Two welding electrodes need cooling water side by side, from one supply and one return. Design the part that splits and rejoins the flow.

It mounts on a flat, upright aluminium plate, 15 mm thick, with two M6 threads, one 26 mm above the other. The plate rises more than 100 mm above the upper thread, behind the couplings. The supply and return couplings screw in from above; they have M10 × 1 threads 9 mm long and 19 mm hexagons. Four hose elbows with M6 threads 4 mm long face away from the plate, a supply and a return for each electrode. Their bodies are 13.6 mm across. Their legs are 13 mm thick, stand with their axis 10.5 mm off the face and reach 19 mm to the side, and each elbow must be free to swivel while it is fitted.

Pressure is 4 bar and flow 4 l/min per electrode. Spatter and hot water are normal. The volume is 1,000 a year.

A plain block with drilled ways does the whole job. Brass C360 drills and taps cleanly, suits the brass fittings and doesn't rust. I saw it from 22 mm flat bar, 56 × 70 mm, and drill it in a jig.

Two galleries run down from the top, one for supply and one for return. They stand 28 mm apart, because a 19 mm hexagon is 22 mm over its corners and must turn beside its neighbour. They lie 12 mm from the plate, because in the middle of the bar, at 11 mm, the corners would pass it by only 0.03 mm. Now they clear it by 1 mm, and 5.5 mm of brass is left in front for the elbows' threads. That is still no room for a socket or for a spanner to swing, so the couplings are screwed in before the block goes on the plate. At 9 mm bore and 8 l/min the water runs at 2.1 m/s. They stop 62 mm down, so no plugs are needed below.

The four M6 ports alternate between the galleries, 14 mm higher each time. Two on the same gallery are then 28 mm apart, which lets the elbows swivel: a leg's corner sweeps 20.1 mm from its axis and the next body takes 6.8 mm, 26.9 mm in all. A step of 13 mm would give only 26 mm. The legs end up pointing from the supply toward the return, so the return's two elbows go in first, while nothing stands in their way.

The legs pass only 4 mm above the face, and the heads of the fixing screws are 6 mm high. The heads are therefore sunk in counterbores 11 mm wide and 6.5 mm deep, from which M6 × 30 screws reach 14.5 mm into the plate. That leaves 4 mm of brass between counterbore and gallery.

The two fixing screws pass midway between the galleries, with about 6 mm of brass on each side.

The model, in FreeCAD:

```python
"""Water manifold.

z is up and +y looks away from the plate, whose face is at y = 55; its lower M6 thread is at x = 544, z = 17.
"""

import FreeCAD as App
import Part
from FreeCAD import Vector


def grid(us, vs):
    return [(u, v) for u in us for v in vs]


PITCH = {3: 0.5, 4: 0.7, 5: 0.8, 6: 1, 8: 1.25, 10: 1.5, 12: 1.75, 16: 2, 24: 3}
CLEAR = {3: 3.4, 4: 4.5, 5: 5.5, 6: 6.6, 8: 9, 10: 11, 12: 13.5, 16: 17.5}
PORT = 10
PORT_PITCH = 1
FRAME_HALF = 55
FITTING = 6
MANIFOLD_FACE, MANIFOLD_TOP, GALLERIES = 77, 62, (530, 558)  # supply and return
MANIFOLD_SEAT = MANIFOLD_FACE - 6.5  # sinks the screw heads, over which the elbows' legs swivel
MANIFOLD_NIPPLES = grid(GALLERIES, (FRAME_HALF + 12,))  # the corners of their hexagons clear the plate by 1
MANIFOLD_PORTS, MANIFOLD_SCREWS = [(GALLERIES[k % 2], 4 + 14 * k) for k in range(4)], grid((544,), (17, 43))


def spot(side, height, at=(0, 0)):
    k = "XYZ".index(side[-1])
    return Vector(*at[:k], height, *at[k:])


def way(side):
    return spot(side, -1 if side[0] == "-" else 1)


def spotfaced(shape, side, height, points, d, above):
    for p in points:
        shape = shape.cut(Part.makeCylinder(d / 2, above, spot(side, height, p), way(side)))
    return shape


def drilled(shape, side, height, points, d, depth):
    """Plain holes."""
    for p in points:
        shape = shape.cut(Part.makeCylinder(d / 2, depth, spot(side, height, p), -way(side)))
    return shape


def tapped(shape, side, height, points, size, depth, drill=None, pitch=None):
    """Threads of that depth; the tap drill goes three pitches further, or as deep as given."""
    pitch = pitch or PITCH[size]
    drill, r = drill or depth + 3 * pitch, round(size - pitch + 0.01, 1) / 2
    down = -way(side)
    for p in points:
        start = spot(side, height, p)
        thread = Part.makeCylinder(size / 2, depth, start, down)
        bore = Part.makeCylinder(r, drill, start, down)
        tip = Part.makeCone(r, 0, 0.6 * r, start + down * drill, down)
        shape = shape.cut(thread.multiFuse([bore, tip]).removeSplitter())
    return shape


block = Part.makeBox(
    GALLERIES[1] - GALLERIES[0] + 28, MANIFOLD_FACE - FRAME_HALF, 70,
    Vector(GALLERIES[0] - 14, FRAME_HALF, MANIFOLD_TOP - 70),
)
block = tapped(block, "+Z", MANIFOLD_TOP, MANIFOLD_NIPPLES, PORT, 12, 62, PORT_PITCH)
block = tapped(block, "+Y", MANIFOLD_FACE, MANIFOLD_PORTS, FITTING, 9.5, 11.5)
block = spotfaced(block, "+Y", MANIFOLD_SEAT, MANIFOLD_SCREWS, 11, MANIFOLD_FACE - MANIFOLD_SEAT)
block = drilled(block, "+Y", MANIFOLD_SEAT, MANIFOLD_SCREWS, CLEAR[6], MANIFOLD_SEAT - FRAME_HALF)

result = block.removeSplitter()
Part.show(result)
```
